Exchangeable crimping tools slide in from the front on this plate and are clamped on it; it passes 20 kN down to the press's bed. Datum: ram axis x = y = 0, right and rear positive; the plate's top is z = 0.

From above it takes:
- four M6 cap screws into the bed, x −55 and 15, y −30 and 38, under the tool's path;
- a fixed lug reaching to x 40: M4 threads at (34.5, ±22), 4 mm pins at (34.5, ±10);
- a stop pin, 4 mm, at (−20, 50);
- a sliding jaw: M5 thread at (−78, 2), 4 mm pins at (−89, 11.5) and (−77, 11.5);
- a thrust block, x −112 to −100: M5 threads at (−106, −8) and (−106, 12).

The tool's base covers x −70 to 31, y −44 to 48. The frame's corner radius starts at y 61; guard holes at y −50.5 stay open. 600 a year.

The tool's height is measured from this face, so it has to be flat and hard-wearing. I laser-cut it from C45, face both sides, drill it and grind it.

The neighbours give the outline: from the thrust block's end at x −112 to the lug's at 40, and from y −45, just ahead of the tool's base, to y 60, 1 mm short of the frame's radius. The thickness is 10 mm. The M6 heads must lie below the sliding tool, so their counterbores are 6.5 mm deep; this sinks the heads by 0.5 mm and leaves 3.5 mm of steel under them. The same 10 mm allows the M5 threads a length of two diameters. All holes go right through, so pins can be driven out from below once the plate is off. The upright corners are chamfered by 1 mm.

CAD program (FreeCAD, mm):

```python
"""Applicator plate."""

import FreeCAD as App
import Part
from FreeCAD import Vector

CLEAR = {3: 3.4, 4: 4.5, 5: 5.5, 6: 6.6, 8: 9, 10: 11}
COUNTERBORE = {3: 6, 4: 7.5, 5: 9.5, 6: 10.5}
SPRING_PIN = (4, 16)  # ISO 8752
PLATE_X, PLATE_Y, PLATE_T = (-112, 40), (-45, 60), 10
PLATE_SCREWS, PLATE_SINK = [(x, y) for x in (-55, 15) for y in (-30, 38)], 6.5
BASE_Y = (-44, 48)
LUG_LINE = 34.5
LUG_SCREWS, LUG_PINS = [(LUG_LINE, y) for y in (-22, 22)], [(LUG_LINE, y) for y in (-10, 10)]
BACK_STOP = (-20, BASE_Y[1] + SPRING_PIN[0] / 2)  # the applicator is pushed home against this pin
JAW_SCREW = (-78, 2)
JAW_PINS = [(x, 11.5) for x in (-89, -77)]
THRUST_SCREWS = [(-106, -8), (-106, 12)]


def block(xs, ys, zs):
    return Part.makeBox(abs(xs[1] - xs[0]), abs(ys[1] - ys[0]), abs(zs[1] - zs[0]),
                        Vector(min(xs), min(ys), min(zs)))


def drill(shape, d, span, places):
    height = abs(span[1] - span[0])
    return shape.cut([Part.makeCylinder(d / 2, height, Vector(x, y, min(span))) for x, y in places])


def counterbore(shape, size, span, places, deep):
    """Clearance holes over a span, with the heads sunk at its start."""
    shape = drill(shape, CLEAR[size], span, places)
    return drill(shape, COUNTERBORE[size], (span[0], span[0] + (deep if span[1] > span[0] else -deep)), places)


through = (0, -PLATE_T)
plate = block(PLATE_X, PLATE_Y, through)
plate = plate.makeChamfer(1, [e for e in plate.Edges if abs(e.BoundBox.ZLength - PLATE_T) < 0.01])
plate = counterbore(plate, 6, through, PLATE_SCREWS, PLATE_SINK)
plate = drill(plate, 4, through, LUG_SCREWS)
plate = drill(plate, SPRING_PIN[0], through, [*LUG_PINS, BACK_STOP, *JAW_PINS])
plate = drill(plate, 5, through, [JAW_SCREW, *THRUST_SCREWS])

result = plate
Part.show(result)
```
